A small pan-tilt camera, 0.5 kg, looks out of the top of a guide robot, and it needs a base. Three M5 posts stand ready on a radius of 93, 120 degrees apart, one of them straight behind the axis. Their tops lie 1,253 above the floor.

The camera's foot is 112 across. It is fixed from below by three M4 screws on a radius of 40, turned 60 degrees from the posts, and its mounting face must lie at 1,256. Two leads of 4 mm leave it at the centre. A clear acrylic cover stands over the camera; its flange, 2 thick and 100 in radius, shares the M5 screws. Panning reacts with up to 0.2 N m. We build 20 robots a year, indoors.

The 3 mm between the posts' tops and the camera's face is the thickness, so a flat plate does the whole job. I laser-cut it from aluminium sheet; it needs no bend and no machining.

The disc has a radius of 103, 3 mm more than the cover's flange, so the brittle acrylic lies on metal right out to its rim. The flange is clamped between the M5 screws' heads and this disc, directly over the posts, and tightening doesn't bend it.

The holes are plain clearance holes: 5.5 for the posts' screws and 4.5 for the camera's. A 24 mm hole in the middle passes both leads with their plugs off. The camera's weight and 0.2 N m are small loads for this plate.

The part in CadQuery (millimetres):

```python
"""Camera deck. Its underside is z = 0, which lies 1,253 above the floor; +y points to the robot's rear."""

import cadquery as cq

GLOBE_FLANGE = 100
GLOBE_SCREW_R = 93
SHEET = 3
CAMERA_SCREW_R = 40

result = (
    cq.Workplane("XY")
    .circle(GLOBE_FLANGE + 3)
    .circle(24 / 2)
    .extrude(SHEET)
    .faces(">Z")
    .workplane(origin=(0, 0, SHEET))
    .polarArray(GLOBE_SCREW_R, 90, 360, 3)
    .hole(5.5)
    .faces(">Z")
    .workplane(origin=(0, 0, SHEET))
    .polarArray(CAMERA_SCREW_R, 30, 360, 3)
    .hole(4.5)
)
```
